This is the visible round front of a rental cleaning robot, and trolleys will hit it.

Datum: the floor under the robot's centre; x right, y rear, mm.
- Round about x 0, y −52. Parts inside reach 186 radius at height 316; the bumper outside has a half width of 218.
- A lidar looks out below it, between heights 122 and 132.
- Top: a shoulder piece sits on a plane 474 high at y 0, falling 11° rearward. Four 3.5 screws come from below, in that plane at ±77/−185 and ±152/−79.
- Rear: meets the rear shell in a plane that passes y −52 at height 327, leaning 1.5° forward toward the top.
- Foot: M4 posts at ±209.5/−72, height 132.
- Panes bonded from inside: 62 × 70 at height 410; two strips, 56 × 6, at 341 and 313.
- 2,000 a year, body colour.

PC-ABS takes knocks and paint, and at 2,000 a year a mould pays for a surface of this size. The wall is 3 mm.

The shell is a round cone, 197 mm in radius at height 150 and closing by 1.8° upward. That taper frees it from the core, and still leaves nearly 3 mm round the parts inside. At the foot it flares to 205 mm. The flare stiffens the free edge over the lidar's slit and brings the wall out to the two screw lugs.

At the top it rolls in with a 15 mm radius to a flange under the shoulder. The four screws go up through this flange, so none shows. The three openings for the panes lie across the draw and share one slide; their edges widen outward by 3° so that it can leave. At the rear edge, half of a 0.6 mm seam is taken off, which lets two painted edges meet without rubbing.

CAD program (FreeCAD, mm):

```python
"""Front shell."""

import math
import FreeCAD as App
import Part
from FreeCAD import Vector

NOSE_Y = -52  # centre of the round front
SHELL_R, SHELL_Z, SHELL_LEAN = 197, 150, 1.8  # half width at that height, and the taper
WALL = 3
FOOT_Z, FLARE_R, FLARE_TOP = 132, 205, 154  # the lip over the lidar slit
ROLL_R, FLANGE_R = 15, 146  # the shell rolls in to a flange under the shoulder
SEAM_Z, SEAM_SLOPE = 474, 11
TOP_Z = 545
SPLIT_GAP, SPLIT_LEAN = 0.6, 1.5  # seam between front and rear shell
WINDOW_W, WINDOW_H, WINDOW_Z = 62, 70, 410
STRIP_W, STRIP_H, STRIP_Z, STRIP_PITCH = 56, 6, 327, 28
FRONT_LUG = (209.5, -72)
LUG_T = 4
SHOULDER_BOSS_R = 154
BASE_Z = 100
SIDES = (1, -1)
UP = Vector(0, 0, 1)


def sin(angle):
    return math.sin(math.radians(angle))


def cos(angle):
    return math.cos(math.radians(angle))


def tan(angle):
    return math.tan(math.radians(angle))


def facing(origin, normal):
    return App.Placement(Vector(*origin), App.Rotation(UP, Vector(*normal)))


def offset(plane, distance):
    return plane * App.Placement(Vector(0, 0, distance), App.Rotation())


def above(plane):
    """A block that fills the space on the upper side of a plane."""
    return Part.makeBox(1000, 1000, 1000, Vector(-500, -500, 0)).transformed(plane.toMatrix())


SEAM = facing((0, 0, SEAM_Z), (0, sin(SEAM_SLOPE), cos(SEAM_SLOPE)))
SPLIT = facing((0, NOSE_Y, STRIP_Z), (0, cos(SPLIT_LEAN), sin(SPLIT_LEAN)))


def shell_r(z):
    return SHELL_R - (z - SHELL_Z) * tan(SHELL_LEAN)


def on_nose(r, angle):
    return (r * sin(angle), NOSE_Y - r * cos(angle))


WINDOW_OPENINGS = [(WINDOW_Z, WINDOW_W, WINDOW_H, 3)]
LENS_OPENINGS = [(STRIP_Z + s * STRIP_PITCH / 2, STRIP_W, STRIP_H, 2) for s in SIDES]
FRONT_BOSSES = [on_nose(SHOULDER_BOSS_R, a) for a in (-80, -30, 30, 80)]


def rounded_rectangle(plane, width, depth, radius):
    x, y = width / 2 - radius, depth / 2 - radius
    centres = [(x, y), (-x, y), (-x, -y), (x, -y)]
    corners = []
    for i, (cx, cy) in enumerate(centres):
        circle = Part.Circle(Vector(cx, cy, 0), UP, radius)
        arc = Part.ArcOfCircle(circle, i * math.pi / 2, (i + 1) * math.pi / 2)
        corners.append(arc.toBSpline().toShape())
    edges = []
    for i, corner in enumerate(corners):
        following = corners[(i + 1) % 4]
        edges += [corner, Part.makeLine(corner.Vertexes[-1].Point, following.Vertexes[0].Point)]
    return Part.Wire(edges).transformed(plane.toMatrix())


def tapered(plane, width, depth, radius, length, angle):
    """A rounded block that narrows by angle from the plane on."""
    less = 2 * abs(length) * tan(angle)
    near = rounded_rectangle(plane, width, depth, radius)
    far = rounded_rectangle(offset(plane, length), width - less, depth - less, max(radius - less / 2, 0.3))
    return Part.makeLoft([near, far], True, True)


def bell(inset, foot=FOOT_Z):
    """The round front of the shell with its flared lip, less inset all round."""

    def at(r, z):
        return Vector(0, NOSE_Y + r, z)

    lip_r, lip_z = FLARE_R - inset, FOOT_Z + 3 - inset / 3
    lip, knee = at(lip_r, lip_z), at(shell_r(FLARE_TOP) - inset, FLARE_TOP)
    sides = Part.makePolygon([
        knee,
        at(shell_r(TOP_Z) - inset, TOP_Z),
        at(0, TOP_Z),
        at(0, foot),
        at(lip_r + (lip_z - foot) * tan(SHELL_LEAN), foot),
        lip,
    ])

    # the flare leaves the wall tangentially at the knee
    across = Vector(0, cos(SHELL_LEAN), sin(SHELL_LEAN))
    chord = lip - knee
    radius = chord.dot(chord) / (2 * chord.dot(across))
    centre = knee + across * radius
    outward = (knee + lip) * 0.5 - centre
    outward.normalize()
    flare = Part.Arc(lip, centre + outward * radius, knee).toShape()

    profile = Part.Face(Part.Wire(sides.Edges + [flare]))
    body = profile.revolve(Vector(0, NOSE_Y, 0), UP, 360)
    body = body.cut(above(offset(SEAM, -inset)))
    # the sloping cut leaves the only ellipse
    rim = [e for e in body.Edges if isinstance(e.Curve, Part.Ellipse)]
    return body.makeFillet(ROLL_R - inset, rim)


def flange_mouth():
    mouth = Part.Face(Part.Wire(Part.makeCircle(FLANGE_R, Vector(0, NOSE_Y, 0))))
    mouth = mouth.transformed(offset(SEAM, -2 * WALL).toMatrix())
    return mouth.extrude(Vector(0, 0, 4 * WALL))


def front_opening(z, width, high, radius):
    """What a window or light strip takes out of the front shell; it widens outward."""
    return tapered(facing((0, NOSE_Y - shell_r(z) - 6, z), (0, 1, 0)), width + 0.8, high + 0.8, radius + 0.4, 16, 3)


def front_openings():
    return [front_opening(*opening) for opening in WINDOW_OPENINGS + LENS_OPENINGS]


def flange_holes(points):
    """Holes along z for screws that stand square to the flange."""
    centres = [SEAM.multVec(Vector(x, y, -WALL / 2)) for x, y in points]
    return [Part.makeCylinder(2.2, 3 * WALL, c - Vector(0, 0, 1.5 * WALL)) for c in centres]


def lug(at, z, angle, reach):
    """A screw lug that points outward at angle from +x, and reaches back into a wall."""
    ear = Part.makeCylinder(5.5, LUG_T)
    ear = ear.fuse(Part.makeBox(reach, 11, LUG_T, Vector(-reach, -5.5, 0)))
    ear = ear.cut(Part.makeCylinder(2.65, LUG_T)).removeSplitter()
    place = App.Placement(Vector(at[0], at[1], z), App.Rotation(UP, angle))
    return ear.transformed(place.toMatrix())


shell = bell(0)
for s in SIDES:
    shell = shell.fuse(lug((s * FRONT_LUG[0], FRONT_LUG[1]), FOOT_Z, 90 - 90 * s, 10))
shell = shell.removeSplitter()
shell = shell.cut(bell(WALL, BASE_Z))
shell = shell.cut(above(offset(SPLIT, -SPLIT_GAP / 2)))
for tool in [flange_mouth(), *flange_holes(FRONT_BOSSES), *front_openings()]:
    shell = shell.cut(tool)

result = shell.removeSplitter()
Part.show(result)
```
